Insulation between the winding and the iron of one slot in a small motor's stator. A needle lays the wire after the insulation is in. 360,000 a year, twelve to a motor.

- The stack is 50 mm long. Measured from its axis, the slot begins at 16.4 mm, behind the tooth shoes, where it is 4.2 wide. It widens to 8.6 at 24.6, and its bottom bulges to 25.4 with a radius of 10. The lower corners have a radius of 0.5.
- The opening toward the bore is 2.2 wide and must stay free for the needle.
- A moulded insulator stands on each end of the stack and follows the slot's outline. No gap may show iron where they meet.
- 48 V supply, thermal class F, varnished after winding.
- Every tenth of a millimetre is lost to copper.

A moulded lining would need walls several times as thick as a film, and the slot can't spare that. So I use a class F polyester laminate, 0.2 mm thick, cut flat on a steel-rule die and folded hot.

It follows the slot all round, 0.02 mm off the iron. Four bends of 0.3 mm inside radius form its corners, and a wide curve fits the bottom. Both edges run on behind the tooth shoes up to the opening, so that no turn lies against a bare shoe, and the 2.2 mm for the needle stays clear.

The length is 53 mm on a 50 mm stack. The extra 1.5 mm at each end reaches into the insulator there and covers the joint.

CAD program (FreeCAD, mm):

```python
"""Slot liner."""

import math
import FreeCAD as App
import Part
from FreeCAD import Vector

TEETH = 12
TOOTH_ANGLE = 360 / TEETH
SHEET_T = 0.5
SHEETS = 100
STACK_L = SHEETS * SHEET_T
TOOTH_W = 4.4
SLOT_TOP = 16.4
SLOT_BOTTOM = 24.9
SLOT_BOTTOM_R = 10
SLOT_OPENING = 2.2  # for a carbide winding needle 1.6 wide
LINER_T = 0.2
LINER_BEND_R = 0.3
LINER_CUFF = 1.5
LINER_L = STACK_L + 2 * LINER_CUFF
GLUE_LINE = 0.02


def turned(point, angle):
    c, s = math.cos(math.radians(angle)), math.sin(math.radians(angle))
    return (point[0] * c - point[1] * s, point[0] * s + point[1] * c)


def lean(height, angle):
    return height * math.tan(math.radians(angle))


def slot_side(inset=0):
    """One side of a slot that lies along x: the root of the tooth's shoe, the slot's corner and the middle of its bottom."""
    half = TOOTH_ANGLE / 2
    top, side, bottom = SLOT_TOP + inset, TOOTH_W / 2 + inset, SLOT_BOTTOM - inset
    root = side / math.cos(math.radians(half)) - lean(top, half)
    return [(top, root), turned((bottom, side), -half), turned((bottom, lean(bottom, half)), -half)]


def both_sides(corners):
    """The corners and their mirror image across x; the last lies on x."""
    return [*corners, *[(x, -y) for x, y in corners[-2::-1]]]


def slot_block(inset, bend_r):
    """A block that fills the slot up to the inset, with its long edges rounded."""
    points = [Vector(x, y, 0) for x, y in both_sides(slot_side(inset))]
    block = Part.Face(Part.makePolygon(points + points[:1])).extrude(Vector(0, 0, LINER_L))

    # the four bends
    upright = [e for e in block.Edges if e.BoundBox.ZLength > LINER_L / 2]
    upright.sort(key=lambda e: e.CenterOfMass.x)
    block = block.makeFillet(bend_r, upright[:-1])

    # the middle of the slot's bottom
    upright = [e for e in block.Edges if e.BoundBox.ZLength > LINER_L / 2]
    middle = max(upright, key=lambda e: e.CenterOfMass.x)
    return block.makeFillet(SLOT_BOTTOM_R - inset, [middle])


outside = slot_block(GLUE_LINE, LINER_BEND_R + LINER_T)
inside = slot_block(GLUE_LINE + LINER_T, LINER_BEND_R)
opening = Part.makeBox(1, SLOT_OPENING, LINER_L, Vector(SLOT_TOP, -SLOT_OPENING / 2, 0))
liner = outside.cut(inside).cut(opening)

result = liner
Part.show(result)
```
